- The load tub of a tipping garden cart: at least 45 L, 550 mm wide at most.
- Datum: the hinge axis at mid-width. Hinge bolts pass the side walls, whose outer faces are 339.2 mm apart there.
- The flat underside, 14 mm below, rests on beams 382 mm (40 wide) and 225 mm (20 wide) ahead, and 135 mm behind (20 wide).
- Floor bolts: 135 mm behind, ±48 from the middle; 70.5 ahead, ±63; 420 ahead, ±85. Front-wall bolts: 456 ahead, ±42, 1 mm above the datum.
- All are M8 in 12 mm steel bushes, whose flanges seat 4.3 mm from the outer face.
- It carries 120 kg resting. With 60 kg it is lifted at the nose and turns 78° from level about an axle 135 mm behind and 170 mm below. The ground is 127 mm under that axle.
- Sun, frost, wet soil.
- 30,000 a year from one cavity.

Polypropylene, UV-stabilised and injection moulded, gives a light tub that can't rust. The grade must be an impact copolymer: homopolymer turns brittle around 0 °C. The tub is 850 × 485 × 182 mm and holds about 51 L.

The rear rim ends 184 mm behind the axle, so that when tipped it stops about 14 mm above the ground.

Walls are 2.6 mm where upright and up to 3.2 mm where they slope; the floor is 3.3 mm. Three channels, 26 mm wide and 15 mm deep, run along the floor and out through both ends; they stiffen it for tipping, when it spans from axle to nose. The rim is turned down, with 1.5 mm ribs beneath, thin enough to limit sink marks.

The bolt seats are thickened to 4.4 mm: each bush leaves 0.1 mm of plastic to nip before the bolt clamps steel. Holes are 12.4 mm and lie along the mould's movements, so the four in the walls need only small slides.

The floor's sag with 60 kg is still to be tested.

CAD program (CadQuery, mm):

```python
"""Tub."""

from math import cos, hypot, radians, sin, tan
import cadquery as cq

FLOOR = -14  # underside of the tub, top of the cross members
REAR_X, REAR_Z = 135, -170  # rear axle
WALL, FLOOR_T = 2.6, 3.3
DRAFT = 1.5
NOSE_X, SIDE_Y, BAND_TOP = -456, 168.5, 12  # the upright band above the floor
BAND_FLARE = (BAND_TOP - FLOOR) * tan(radians(DRAFT))
RIM_TOP, LIP_BOTTOM, LIP_R, BLEND = 168, 157, 7, 3
TUB_ROWS = [  # height, front, rear, half width, front and rear corner radius
    (FLOOR, NOSE_X, 150, SIDE_Y, 7, 50),
    (BAND_TOP, NOSE_X - BAND_FLARE, 177, SIDE_Y + BAND_FLARE, 7, 60),
    (23, -464, 189, 198.5, 50, 80),
    (89, -487, 256, 212, 70, 90),
    (96, -495, 276, 219, 76, 97),
    (RIM_TOP - WALL, -512, 300, 226, 82, 102)]
LIP_ROWS = [(LIP_BOTTOM, -531, 319, 242.5, 99, 119), (RIM_TOP, -530, 318, 241.5, 98, 118)]
GROOVE_YS, GROOVE_W, GROOVE_DEPTH = (-115, 0, 115), 26, 15
RIB_T, RIB_H, RIB_YS, RIB_XS = 1.5, 6.5, range(-135, 136, 90), range(-410, 191, 120)
PAD_Y, PAD_T, PAD_W, PAD_R = 169.6, 4.4, 26, 28  # thickened seats of the bolts
BUSH_D = 12
BUSH_HOLE = BUSH_D + 0.4
ARCH = 20
STRUT_T, STRUT_ANGLE, STRUT_LEAN, STRUT_EYE, STRUT_FOOT = 3.42, 40, 23, 30, 13  # struts: bent bars from the rear axle to the floor bolts 70.5 mm ahead of the hinge
REAR_LEG_Y, ARCH_BOLT_Y = 120, 48
FRONT_LEG_Y = REAR_LEG_Y + STRUT_T
FLOOR_BOLT_X, FLOOR_BOLT_Y, NOSE_BOLT_Y, NOSE_BOLT_H = -420, 85, 42, 15
LEG_FACE = FRONT_LEG_Y + ARCH / 2  # outside of a strut where it meets the rear axle
NOSE = cq.Plane(  # outside of the front wall, y up the wall and z inward
    origin=(NOSE_X, 0, FLOOR), xDir=(0, 1, 0), normal=(cos(radians(DRAFT)), 0, sin(radians(DRAFT))))


def trapezoid(x, y, width, height, draft):
    """Corners of a trapezoid from (x, y), as wide as given at its wider end: the near one, or the far one if the draft is negative."""
    lean = abs(height) * tan(radians(draft))
    near, far = width / 2 + min(lean, 0), width / 2 - max(lean, 0)
    return [(x - near, y), (x - far, y + height), (x + far, y + height), (x + near, y)]


def level(z, x0, x1, y, r0, r1, inset=0):
    """A rounded outline at height z."""
    x0, x1, y, r0, r1 = x0 + inset, x1 - inset, y - inset, r0 - inset, r1 - inset
    return (
        cq.Workplane("XY", origin=(0, 0, z))
        .moveTo(x0 + r0, -y)
        .lineTo(x1 - r1, -y).tangentArcPoint((r1, r1))
        .lineTo(x1, y - r1).tangentArcPoint((-r1, r1))
        .lineTo(x0 + r0, y).tangentArcPoint((-r0, -r0))
        .lineTo(x0, r0 - y).tangentArcPoint((r0, -r0))
        .close()
        .val()
    )


def shell(rows, blend, inset=0):
    """A body through rounded outlines: straight bands, and a blend round each row between the first and the last."""
    def toward(a, b):
        share = blend / hypot(b[0] - a[0], b[3] - a[3])
        return [u + (v - u) * share for u, v in zip(a, b)]

    bands, last = [], rows[0]
    for below, row, above in zip(rows, rows[1:], rows[2:]):
        start, end = toward(row, below), toward(row, above)
        bands += [(last, start), (start, [(a + 2 * b + c) / 4 for a, b, c in zip(start, row, end)], end)]
        last = end
    faces = [cq.Face.makeFromWires(level(*row, inset)) for row in (rows[0], rows[-1])]
    for band in bands + [(last, rows[-1])]:
        sides = cq.Solid.makeLoft([level(*row, inset) for row in band], len(band) == 2).Faces()
        faces += [face for face in sides if face.BoundingBox().zlen > 0.1]
    return cq.Workplane(obj=cq.Solid.makeSolid(cq.Shell.makeShell(faces)).fix())


def grooves(grow=0):
    """Three channels along the floor, which run out in the front and rear walls; grown by the wall, the ridges that they make inside."""
    z = FLOOR + grow
    points = [(-200, z - 5), (-200, z)]
    for y in GROOVE_YS:
        points += trapezoid(y, z, GROOVE_W + 1.6 * grow, GROOVE_DEPTH, 12)
    points += [(200, z), (200, z - 5)]
    return (
        cq.Workplane("YZ", origin=(-550, 0, 0))
        .polyline(points).close()
        .extrude(1100)
        .edges("|X and >Z").fillet(1.5 + grow)
        .edges("|X").edges(cq.selectors.BoxSelector((-1, -199, z - 0.1), (1, 199, z + 0.1)))
        .fillet(1.5 + FLOOR_T - grow)
    )


def pads(y, way, top):
    """Upright seats for the hinge, from their face at y into the side wall."""
    return (
        cq.Workplane("XZ", origin=(0, y, 0))
        .polyline(trapezoid(0, FLOOR + WALL, PAD_W, top - FLOOR - WALL, 3 * way)).close()
        .extrude(-way * (PAD_T - 1))
        .mirror("XZ", union=True)
    )


def tub_room():
    """All that the tub holds, up to its brim."""
    rows = [(z + 0.7 * WALL, *sizes) for z, *sizes in TUB_ROWS] + [(RIM_TOP + 3, *LIP_ROWS[1][1:])]
    below = cq.Workplane("XY", origin=(0, 0, FLOOR)).box(1100, 500, FLOOR_T, centered=(True, True, False))
    room = shell(rows, BLEND, WALL).cut(below).faces("<Z").edges().fillet(1)
    room = room.cut(grooves(FLOOR_T)).cut(pads(PAD_Y - PAD_T, 1, BAND_TOP + 2))
    seat = cq.Solid.makeCone(PAD_R + PAD_T, PAD_R, PAD_T, cq.Vector(0, 0, FLOOR))
    for x, y in floor_bolts():
        room = room.cut(cq.Workplane(obj=seat.translate(cq.Vector(x, y, 0))))
    for y in (-NOSE_BOLT_Y, NOSE_BOLT_Y):
        room = room.cut(
            cq.Workplane(NOSE)
            .polyline(trapezoid(y, NOSE_BOLT_H - 12.5, PAD_W, 25, 3)).close()
            .extrude(PAD_T)
        )
    return room


def tub_body():
    """The outside of the tub below its rim, with the ribs under the rim."""
    _, x0, x1, y, *_ = LIP_ROWS[0]
    across = cq.Workplane("XZ", origin=(0, y, 0))
    for x in RIB_XS:
        across = across.polyline(trapezoid(x, RIM_TOP - WALL, RIB_T, -RIB_H, 1)).close()
    along = cq.Workplane("YZ", origin=(x0, 0, 0))
    for rib_y in RIB_YS:
        along = along.polyline(trapezoid(rib_y, RIM_TOP - WALL, RIB_T, -RIB_H, 1)).close()
    ribs = across.extrude(2 * y).union(along.extrude(x1 - x0)).intersect(lip(WALL / 2))
    return (
        shell(TUB_ROWS, BLEND)
        .faces("<Z").edges().fillet(WALL + 1)
        .union(ribs)
        .cut(grooves())
        .union(pads(PAD_Y, -1, BAND_TOP + 3))
    )


def lip(inset=0):
    """The turned-down rim as a block; inset by the wall, the hollow under it."""
    rows = [level(*LIP_ROWS[0], inset), level(RIM_TOP - inset, *LIP_ROWS[1][1:], inset)]
    return cq.Workplane(obj=cq.Solid.makeLoft(rows, True)).faces(">Z").edges().fillet(LIP_R - inset)


def strut_bolt():
    """Where the right strut's foot is bolted to the floor."""
    web = (FLOOR - REAR_Z - STRUT_EYE - 2 * STRUT_T) / cos(radians(STRUT_LEAN))
    run = 1 / tan(radians(STRUT_ANGLE))
    x = REAR_X - (STRUT_EYE + web + STRUT_FOOT) * run
    y = LEG_FACE - 2 * STRUT_T - web * sin(radians(STRUT_LEAN)) - STRUT_FOOT
    return x, y


def floor_bolts():
    """Where the bolts pass the floor."""
    places = ((FLOOR_BOLT_X, FLOOR_BOLT_Y), strut_bolt(), (REAR_X, ARCH_BOLT_Y))
    return [(x, side * y) for x, y in places for side in (-1, 1)]


def holes():
    """The holes lie along the mould's movements."""
    nose = NOSE.toWorldCoords((0, NOSE_BOLT_H))
    floor_holes = (
        cq.Workplane("XY", origin=(0, 0, FLOOR - 6))
        .pushPoints(floor_bolts()).circle(BUSH_HOLE / 2).extrude(12)
    )
    nose_holes = (
        cq.Workplane("YZ", origin=(nose.x - 6, 0, 0))
        .pushPoints([(-NOSE_BOLT_Y, nose.z), (NOSE_BOLT_Y, nose.z)]).circle(BUSH_HOLE / 2).extrude(12)
    )
    side_holes = (
        cq.Workplane("XZ", origin=(0, PAD_Y + 6, 0))
        .circle(BUSH_HOLE / 2).extrude(12)
        .mirror("XZ", union=True)
    )
    return floor_holes, nose_holes, side_holes


tub = lip().cut(lip(WALL)).union(tub_body()).cut(tub_room())
for bores in holes():
    tub = tub.cut(bores)

result = tub
```
